We need the closing piece for an oil shut-off valve. It sits on the end of a small lever and covers a brass nozzle whenever the vacuum pump stands still.

The nozzle's seat is a flat ring, 1.5 mm outside and 1 mm inside. Use its face as the datum. The lever is 1 mm sheet and ends in a finger that points at the ring's centre. The finger has a neck 2.4 mm wide and a round tip 3.2 mm wide. With the valve shut, the tip stops 2 mm from the ring and the lever's edge, where the neck begins, is at 7.5 mm. The lever's eye comes within 5 mm of the finger's centre line.

Weight and suction press the piece on with about 0.24 N, an estimate to be tested, against a pressure difference of up to 1 bar. It lifts 0.8 mm to open. It lives in mineral oil at about 80 °C. Quantity: 3,000 a year, fitted by hand.

Only 0.24 N is available to seal against 1 bar, so the face must give a little under a light load. I use oil-resistant NBR. The ring's area is 0.98 mm², so the contact pressure is 0.24 / 0.98 = 0.24 MPa, more than twice the 0.1 MPa it holds back.

The flat face is 5.7 mm across. That laps the 1.5 mm ring by 2.1 mm all round, so small play in the lever doesn't matter. Solid rubber 2 mm thick lies between the face and the finger's tip.

The pocket copies the finger: a 1 mm slot, 2.4 mm wide at the neck and 3.2 mm at the tip. The rubber stretches over the tip and closes behind it, so no glue is needed. About 1.3 mm of rubber remains beside the tip.

The head is compression moulded and stripped off a barbed core in the same way. Its outside grows from 5.7 to 6 mm over the 7.5 mm height, as draft.

CAD program (CadQuery, mm):

```python
"""Valve head."""

import cadquery as cq

THIN = 1
HEAD_D, HEAD_H, HEAD_FLOOR, FINGER_W, BARB_D = 6, 7.5, 2, 2.4, 3.2


def finger():
    """The barb that carries the valve head, drawn from the head's face."""
    plane = cq.Workplane("XZ", origin=(0, 0, HEAD_FLOOR + BARB_D / 2))
    barb = plane.circle(BARB_D / 2).extrude(THIN / 2, both=True)
    stem = plane.rect(FINGER_W, HEAD_H - HEAD_FLOOR, centered=(True, False)).extrude(
        THIN / 2, both=True
    )
    return barb.union(stem)


head = (
    cq.Workplane("XZ")
    .polyline([(0, 0), (HEAD_D / 2 - 0.15, 0), (HEAD_D / 2, HEAD_H), (0, HEAD_H)])
    .close()
    .revolve(360, (0, 0), (0, 1))
    .cut(finger())
)

result = head
```
